- Job: hold the elbow servo and its bearing in the ring at the end of a robot's upper arm.
- Datum: elbow axis; z = 0 on the ring's open face, z into the ring; x toward the upper arm.
- Ring: 90 mm outside, 84 mm bore, key way at 225°. Three lugs at radius 37.5, at 90°, 180° and 270°, face the opening at z = 16.5; 2.9 mm screws come through them from behind.
- Servo, shaft outward: case x −10.35 to 30.35, y ±9.85, tab holes x −14.5 and 34.5, y ±5; rubber mounts seat at z = 4.2.
- Bearing: 37 mm outer ring from z = −3.5 outward; housing screws (2.2 mm) seat at z = −1, radius 23.5, at 55°, 125°, 235°, 305°.
- The forearm turns outside z = −1.5. Its hollow, 84 mm across and 9.5 mm deep, dished to 11 mm in the middle, is open toward the ring and leaves room for the bearing and its housing.
- Two in-line connectors, 18 × 4 × 10.6 and 18 × 4 × 13.2, need holding; one lead goes on to the forearm outside radius 29.
- Load: 1.1 N m about the axis, 1.2 N m across it. Quantity: 20 a year.

Only 1.5 mm separates the ring from the forearm, so the carrier sits inside the ring and shows just a 1 mm rim. The web is 3 mm thick, with a 5 mm sleeve that fits the 84 mm bore and a key that sets its angle.

The forearm would cover any screws in the outer face. Three 7 mm legs therefore run back toward the lugs and take the screws from behind. They stop 0.3 mm short, so the screws pull the rim tight against the ring instead of bottoming on the lugs.

The servo goes in from behind through a window, onto four bosses. Two arcs on the front carry the bearing's outer ring.

One 8 × 15 mm oval at radius 33 passes the forearm's lead. Barbed clips hold the two connectors on either side of the servo, each with a bridge for a cable tie. All of this prints as one piece in sintered PA12, which leaves the clips springy.

The model, in CadQuery:

```python
"""Elbow carrier. In its servo's frame: z = 0 on the inner side of the tabs, 9 mm inside the ring's open face, and z outward along the shaft.
The brief's z is thus 9 - z, and its y is reversed. A key clocks it, and three screws through the elbow ring's lugs draw its rim tight."""

import math
import cadquery as cq

R, WALL = 45, 3  # the ring's outside radius, and the thickness of its wall and of the web
BORE = R - WALL
FIT = 0.25  # a side, spigot in bore
LEAD_IN = 0.5
SPIGOT = BORE - FIT
SPIGOT_WALL = 2.5
SPIGOT_BORE = SPIGOT - SPIGOT_WALL
KEY = (1, 3, 2)  # height, width and length of the key that clocks a spigot
THREE = (90, 180, 270)
SERVO_PILOT = 2.4
SMALL_PILOT = 1.8
OVAL = (8, 15)
CASE_MID = 10
TAB_T = 2.5
TAB_HOLES = [(CASE_MID + x, y) for x in (-24.5, 24.5) for y in (-5, 5)]
MOUNT_T = 2
EYELET_FLANGE = (6, 0.3)
TAB_RISE = MOUNT_T + EYELET_FLANGE[1]  # a tab stands so far off its bosses
WINDOW, LEAD_NOTCH = (41.3, 20.8), (2.2, 5.4)
WEB_FACE = 10
BOSS_D = 7
BEARING_OD = 37
BEARING_LAND = 1.5
BEARING_Z = 12.5
SEAT_GRIP = 0.02
DRAW = 0.3
HOUSING_R = 20.8
HOUSING_HOLE_R = 23.5
HOUSING_HOLES = (55, 125, 235, 305)
HOUSING_FLOAT = 0.35
HOUSING_PILOT_DEPTH = 7.5
LEAD_OVAL_R = 33
PIN = 2.54
WAYS = {"right elbow": 3, "right wrist": 4}  # a fourth wire returns the angle
CARRIER_RIM, CARRIER_SLEEVE, CARRIER_OVAL, CARRIER_KEY = 1, 5, 55, 225
LUG_R, LUG_Z = 37.5, 16.5  # three lugs deep in the elbow ring, for the carrier's screws
SADDLE_W, SADDLE_L, SADDLE_H, SADDLE_BAR, SADDLE_SLOT = 4, 7, 3, 1.4, 3.2  # a bridge that takes a cable tie
LINE_L = 18
LINE_T = 4
LINE_W = {ways: PIN * ways + 3 for ways in (3, 4)}
CLIP_L, CLIP_T, CLIP_BARB, CLIP_STOP = 6, 1, 0.5, 1  # the clip in which its socket stands on edge
UP = (True, True, False)


def polar(radius, angle):
    return radius * math.cos(math.radians(angle)), radius * math.sin(math.radians(angle))


def turned(*profile):
    """A (radius, z) outline revolved about z."""
    return cq.Workplane("XZ").polyline(profile).close().revolve(360, (0, 0), (0, 1))


def rods(places, diameter, z0, z1):
    """Upright cylinders from z0 to z1, for bosses and for holes."""
    return cq.Workplane("XY", origin=(0, 0, z0)).pushPoints(places).circle(diameter / 2).extrude(z1 - z0)


def block(places, length, width, z0, z1):
    """Upright blocks from z0 to z1."""
    return cq.Workplane("XY", origin=(0, 0, z0)).pushPoints(places).rect(length, width).extrude(z1 - z0)


HOUSING_PILOTS = [polar(HOUSING_HOLE_R, a) for a in HOUSING_HOLES]


def bearing_stand(low):
    """In the servo's frame, from low upward: a wall on each side of the case, with a land for the bearing's outer ring and bosses for the housing."""
    outer = BEARING_OD / 2 - SEAT_GRIP - HOUSING_FLOAT
    land = outer - BEARING_LAND
    return (
        turned((land, low), (HOUSING_R + 1, low), (HOUSING_R + 1, WEB_FACE), (outer, WEB_FACE), (outer, BEARING_Z), (land, BEARING_Z))
        .cut(cq.Workplane("XY").box(2 * R, WINDOW[1], 2 * R))
        .union(rods(HOUSING_PILOTS, BOSS_D, low, WEB_FACE))
    )


def clip(ways):
    """Two barbed fingers and two stops for an in-line socket. The web's underside is at z = 0, and the clip hangs from it."""
    side, top = LINE_T / 2, LINE_W[ways]
    finger = (
        cq.Workplane("YZ")
        .polyline([(side, 1), (side + CLIP_T, 1), (side + CLIP_T, -top - 2), (side + CLIP_T / 2, -top - 2),
                   (side - CLIP_BARB, -top - 0.5), (side - CLIP_BARB, -top), (side, -top)])
        .close()
        .extrude(CLIP_L / 2, both=True)
    )
    stop = LINE_L / 2 + FIT + CLIP_STOP
    return finger.union(finger.mirror("XZ")).union(block([(-stop, 0), (stop, 0)], 2 * CLIP_STOP, LINE_T, -CLIP_STOP, CLIP_STOP))


CARRIER_Y, CARRIER_SADDLE_X, CARRIER_CLIP_X = 27.5, 8.5, -10  # the leads' line on each side of the servo
CARRIER_SADDLES = [(CARRIER_SADDLE_X, way * CARRIER_Y) for way in (-1, 1)]
CARRIER_CLIPS = {"right elbow": (CARRIER_CLIP_X, -CARRIER_Y, WEB_FACE - WALL), "right wrist": (CARRIER_CLIP_X, CARRIER_Y, WEB_FACE - WALL)}

seat, under = WEB_FACE - CARRIER_RIM, WEB_FACE - WALL
low, legs = seat - CARRIER_SLEEVE, [polar(LUG_R, a) for a in THREE]
leg_end = seat - LUG_Z + DRAW
tab_seat = TAB_T + TAB_RISE

# the rim, the spigot and the flat web
piece = turned((0, WEB_FACE), (R, WEB_FACE), (R, seat), (SPIGOT, seat), (SPIGOT, low + LEAD_IN), (SPIGOT - LEAD_IN, low),
               (SPIGOT_BORE, low), (SPIGOT_BORE, under), (0, under))

# the bearing's stand, and bosses behind the web for the tabs' mounts
piece = piece.union(rods(TAB_HOLES, BOSS_D, tab_seat, WEB_FACE)).union(bearing_stand(TAB_T))

# the opening for a standard servo's case, with a notch for its lead
piece = (
    piece.cut(block([(CASE_MID, 0)], *WINDOW, TAB_T, WEB_FACE))
    .cut(block([(CASE_MID - WINDOW[0] / 2, 0)], 2 * LEAD_NOTCH[0], LEAD_NOTCH[1], TAB_T, WEB_FACE))
    .cut(rods(TAB_HOLES, SERVO_PILOT, tab_seat, WEB_FACE))
    .cut(rods(HOUSING_PILOTS, SMALL_PILOT, WEB_FACE - HOUSING_PILOT_DEPTH, WEB_FACE))
)

# the key on the spigot
piece = piece.union(
    cq.Workplane("XY")
    .box(2 * KEY[0], KEY[1], KEY[2], centered=UP)
    .translate((SPIGOT, 0, seat - KEY[2]))
    .rotate((0, 0, 0), (0, 0, 1), -CARRIER_KEY)
)

# legs that reach the ring's lugs
piece = piece.union(rods(legs, BOSS_D, leg_end, seat)).cut(rods(legs, SERVO_PILOT, leg_end, leg_end + HOUSING_PILOT_DEPTH))

# the cable opening through the web
piece = piece.cut(
    cq.Workplane("XY")
    .ellipse(OVAL[0] / 2, OVAL[1] / 2)
    .extrude(WALL)
    .translate((LEAD_OVAL_R, 0, under))
    .rotate((0, 0, 0), (0, 0, 1), CARRIER_OVAL)
)

# bridges for cable ties
piece = (
    piece.union(block(CARRIER_SADDLES, SADDLE_L, SADDLE_W, under - SADDLE_H, under + 1))
    .cut(block(CARRIER_SADDLES, SADDLE_SLOT, SADDLE_W, under - SADDLE_H + SADDLE_BAR, under))
)

for name, spot in CARRIER_CLIPS.items():
    piece = piece.union(clip(WAYS[name]).translate(spot))

result = piece
```
